A ball-screw actuator pushes and pulls an exoskeleton's hip arm. Its moving rod is to be designed. All distances run down from the face on which the ball nut sits.

- Ball nut: 24 mm across, with an M17 x 1 nose 7 mm long that enters the rod.
- Ball screw: 12 mm across. At mid-stroke it ends 29 mm down; with the rod fully in, 55 mm.
- Guide: an 18 mm composite bush and a rubber wiper. At mid-stroke the bush's flange is 79 mm down. The rod must stop itself on this flange between 18 and 22 mm out. The tube above has a 32 mm bore.
- Far end: a 6 mm cross pin at 182 mm, in a bush 8 mm outside. The fork is 8.6 mm wide, and its floor is 7.7 mm beyond the pin's centre.
- Load: 2,400 N, push and pull.

Two a year, for indoor use without regular greasing.

A rod that slides through a composite bush and a wiper needs a smooth surface that will not rust. Stainless 303 gives this without plating and turns well.

The running diameter is 17.96 mm. The top widens to 25 mm around the M17 x 1 thread for the nut. Below it, a 13 mm bore runs to 66 mm, so the ball screw still has 11 mm of room when the rod is fully in. A 22 mm collar ends at 58.5 mm and meets the bush's flange 20.5 mm out, so the stop needs no extra piece.

The lower end narrows to 14 mm and is milled to 8.4 mm across flats, which leaves 0.2 mm in the fork. Its tip is rounded to 7.2 mm from the pin and clears the floor by 0.5 mm. Beside the 8 mm hole, 43 mm² remains: 2,400 / 43 = 56 MPa. The hollow part has about 120 mm² and sees 20 MPa.

The model, in FreeCAD:

```python
"""Waist rod. Z runs up along its axis, and the face on which the ball nut sits is at Z = -72."""

import FreeCAD as App
import Part
from FreeCAD import Vector

PILOT = 0.04
LEAD_IN = 0.5
ROD_D = 18
NUT_THREAD = 17
NUT_Z = (-72, -56)
NUT_NOSE = 7
STROKE_OUT = 20.5  # here the rod's collar meets its bush, with the nut still on the screw
NOSE_L = 16
WAIST_EYE = (14, 8.4, 8)
EYE_L = 14
KNUCKLE_RISE = 17
WAIST_REACH = 271
WAIST_TUBE_END = -168


def chamfered(profile):
    """The points of a turned profile whose corners are (r, z) or (r, z, chamfer)."""
    points = []
    for before, (r, z, *size), after in zip(profile[-1:] + profile, profile, profile[1:] + profile):
        here = Vector(r, 0, z)
        if size:
            for end in (before, after):
                points.append(here + (Vector(end[0], 0, end[1]) - here).normalize() * size[0])
        else:
            points.append(here)
    return points


def section(profile):
    points = chamfered(profile)
    return Part.Face(Part.makePolygon(points + points[:1]))


NUT_SOCKET = (NUT_Z[0], NUT_Z[0] - NUT_NOSE - 2.5)


def rod_profile(reach, tube_end, eye):
    r, head, bore_end, stop = (ROD_D - PILOT) / 2, NUT_SOCKET[1] - 3, -138, tube_end + NOSE_L + 1 + STROKE_OUT
    collar = [(r, stop), (11, stop, 0.3), (11, head)] if stop < head else [(r, head)]
    end = min(r, eye[0] / 2)
    neck = [(end, EYE_L - reach), (r, EYE_L - reach, 1)] if end < r else []
    return [(0, -reach - end - 0.5), (end, -reach - end - 0.5), *neck, *collar, (12.5, head, LEAD_IN), (12.5, NUT_Z[0], LEAD_IN), (NUT_THREAD / 2, NUT_Z[0]), (NUT_THREAD / 2, NUT_SOCKET[1]),
            (6.5, NUT_SOCKET[1]), (6.5, bore_end), (0, bore_end - 2.4)]


reach = WAIST_REACH - KNUCKLE_RISE
tube_end = WAIST_TUBE_END
eye = WAIST_EYE

d, wide, seat = eye
rod = section(rod_profile(reach, tube_end, eye)).revolve(Vector(0, 0, 0), Vector(0, 0, 1), 360)
for y in (wide / 2, -wide / 2 - ROD_D):
    rod = rod.cut(Part.makeBox(ROD_D, ROD_D, 2 * ROD_D, Vector(-ROD_D / 2, y, EYE_L - reach - 2 * ROD_D)))

# rounds the eye
below = Part.makeBox(2 * ROD_D, 2 * ROD_D, ROD_D, Vector(-ROD_D, -ROD_D, -reach - ROD_D))
below = below.cut(Part.makeCylinder(d / 2 + 0.2, 4 * ROD_D, Vector(0, -2 * ROD_D, -reach), Vector(0, 1, 0)))
rod = rod.cut(below)
rod = rod.cut(Part.makeCylinder(seat / 2, 2 * ROD_D, Vector(0, -ROD_D, -reach), Vector(0, 1, 0)))

result = rod.removeSplitter()
Part.show(result)
```
